A test rover's wheel turns on a fixed drive housing, and this part joins the wheel to its bearings. Distances run outward along the axle from the drive's joint face.
- Two thin bearings, 30 x 42 x 7 mm, lie at 14 to 21 and 35 to 42 on the housing. Both are fitted into this part on the bench, with a spacer between, before it slides on.
- A lip seal, 35 x 42 x 4 mm, runs on the housing between 6 and 11. The housing's flange ends at 6.
- A cap closes the outer end, with a 42 mm pilot and a 64 mm rim seated at 47. Wheel and cap share four M3 screws on a 56 mm circle.
- Worst load: 210 N at 33, with 147 N sideways at 81 mm radius.
- Abrasive dust. Twelve a year.

The side push decides the bearing load: 147 N x 81 mm over 21 mm between bearings is 567 N, and the outer bearing adds 155 N of wheel load. That is small for these bearings if their seats are in line, so I turn both seats in one chucking, from 7075 bar.

Both bearings have to enter from the outer end. If the two seats were equally tight, the inner bearing would be pressed through the outer seat first. So the inner seat is 41.98 mm and grips, while the bore outside it is 42.04 mm; the first bearing drops through, and the second is bonded in. The cap's pilot uses the same bore.

A 39 mm lip backs the inner bearing and separates it from the seal's seat. The hub starts at 7 mm, leaving a 1 mm gap that keeps coarse grains off the seal. The body is 46 mm outside, a 2 mm wall. The flange is 64 mm across and 6 mm thick, tapped for the four M3.

The model, in CadQuery:

```python
"""Wheel hub."""

import cadquery as cq

PRESS = 0.02  # a seat that grips a bearing's outer ring (N7) is this much under size
BOND = 0.04  # a seat that holds a ring by retaining compound is this much over size
WHEEL_BEARING, WHEEL_SEATS, WHEEL_SEAL = (30, 42, 7), (14, 35), (35, 42, 4)
HUB_START = 7
HUB_FACE = 47
HUB_D = 46
HUB_FLANGE_D = 64
WHEEL_BOLTS = [(28, 0), (0, 28), (-28, 0), (0, -28)]

SEAL_END = HUB_START + WHEEL_SEAL[2] + 0.5


def hub_section():
    """The inner bearing drops through the wider outer seat, and is pressed only into its own; the outer one is bonded."""
    d, seat, wide = WHEEL_SEAL[1], WHEEL_BEARING[1] - PRESS, WHEEL_BEARING[1] + BOND
    flange, step = HUB_FACE - 6, WHEEL_SEATS[0] + WHEEL_BEARING[2]
    return [
        (d + 0.8, HUB_START),
        (HUB_D - 0.6, HUB_START),
        (HUB_D, HUB_START + 0.3),
        (HUB_D, flange - 1),
        (HUB_D + 2, flange),
        (HUB_FLANGE_D, flange),
        (HUB_FLANGE_D, HUB_FACE),
        (wide + 1, HUB_FACE),
        (wide, HUB_FACE - 0.5),
        (wide, step + 0.5),
        (seat, step),
        (seat, WHEEL_SEATS[0]),
        (d - 3, WHEEL_SEATS[0]),
        (d - 3, SEAL_END),
        (d, SEAL_END),
        (d, HUB_START + 0.4),
    ]


def make_wheel_hub():
    return (
        cq.Workplane("XZ")
        .polyline([(d / 2, z) for d, z in hub_section()])
        .close()
        .revolve(360, (0, 0, 0), (0, 1, 0))
        .faces(">Z")
        .workplane(origin=(0, 0, HUB_FACE))
        .pushPoints(WHEEL_BOLTS)
        .hole(3)
    )


result = make_wheel_hub()
```
